- Supports and guides the rear edge of carrier tape while chips are placed and cover tape is sealed on; 60 m an hour slides over it.
- Datum: filled pocket's centre at the tape's underside; x with the tape, y back, z up. Needed from x -6 to 295.
- Tape edge: y 6.75 for 16 mm tape, plus 0.2 play. It must adjust for 12 to 24 mm; the front edge stays put. Pockets reach y 5.8.
- Bed: top at z -6; M4 thumb screws at x 100 and 245, y 26.
- Sealing: a blade 58 x 0.4 presses with up to 79 N at y 6 to 6.4, up to 180 °C.
- Overhead: hold-down at z 1.2 to y 4; rollers at z 0.8 to y 6.7, x 130 to 228; prongs at z 0.9 to y 4.5, x -4 to 18. A 4 mm nozzle dips to z -2 at (50, 13.4).
- Back plate at y 46.
- 60 a year.

Tape rubs on this rail all day and a hot blade stamps on it, so it is 420 stainless. It is milled, then its ledge is hardened to 50 HRC and ground.

The ledge is 1.15 mm wide and ends at a wall at y 6.95. It backs the seam: 79 N on 58 x 0.4 mm is 3.4 MPa, and solid steel carries that down to the bed.

Two slots give 12 mm of travel, from 12 to 24 mm tape. At the widest setting the rail still clears the back plate by 2 mm.

On narrow tape the rail's wall moves under parts that it otherwise misses. Its top is therefore at z 1.0, 0.2 mm below the hold-down. It drops to 0.2 along the rollers and to 0.5 at the prongs, in both places back to y 12.

A groove 18 mm wide crosses the rail at x 50. Its floor at z -3 leaves 1 mm under the nozzle's lowest point.

CAD program (CadQuery, mm):

```python
"""Rear tape rail."""

import cadquery as cq

TAPE_W, HOLE_LINE, HOLE_EDGE, POCKET_PITCH = 16, -7.5, 1.75, 12  # EIA-481
NOZZLE_R = 100


def span(width, middle=0):
    return middle - width / 2, middle + width / 2


TAPER_END = 295
POCKET_HALF = 5.8
TAPE_PLAY = 0.2
RAIL_TOP = 1.2
TAPE_EDGES = (HOLE_LINE - HOLE_EDGE - TAPE_PLAY, HOLE_LINE - HOLE_EDGE + TAPE_W + TAPE_PLAY)  # track for EIA-481 tape 16
BED_Z = (-14, -6)
ENTRY_X = -POCKET_PITCH / 2
WIDTH_RANGE, WIDTH_SCREWS = (12 - TAPE_W, 24 - TAPE_W), [(x, 26, 1) for x in (100, 245)]
TAPE_ROOM = 0.6


def block(xs, ys, zs, r=0):
    """A block between three pairs of faces; r rounds the upright edges."""
    body = cq.Workplane("XY", origin=(xs[0], ys[0], zs[0])).box(
        xs[1] - xs[0], ys[1] - ys[0], zs[1] - zs[0], centered=False
    )
    return body.edges("|Z").fillet(r) if r else body


xs, zs = (ENTRY_X, TAPER_END), (BED_Z[1], WIDTH_SCREWS[0][2])

width_slots = (
    cq.Workplane("XY", origin=(0, 0, zs[0]))
    .pushPoints([(x, y - sum(WIDTH_RANGE) / 2) for x, y, _ in WIDTH_SCREWS])
    .slot2D(WIDTH_RANGE[1] - WIDTH_RANGE[0] + 4.05, 4.05, 90)
    .extrude(zs[1] - zs[0])
)

result = (
    block(xs, (POCKET_HALF, 36), zs)
    .cut(block(xs, (0, TAPE_EDGES[1]), (0, RAIL_TOP)))
    .cut(block((128, 230), (0, 12), (0.2, RAIL_TOP), 3))  # room for the rollers on narrow tape
    .cut(block((ENTRY_X - 5, 22), (0, 12), (TAPE_ROOM - 0.1, RAIL_TOP), 3))  # and for the stripper's prongs
    .cut(block(span(18, NOZZLE_R / 2), (0, 36), (-3, RAIL_TOP)))  # the next nozzle dips here
    .cut(width_slots)
)
```
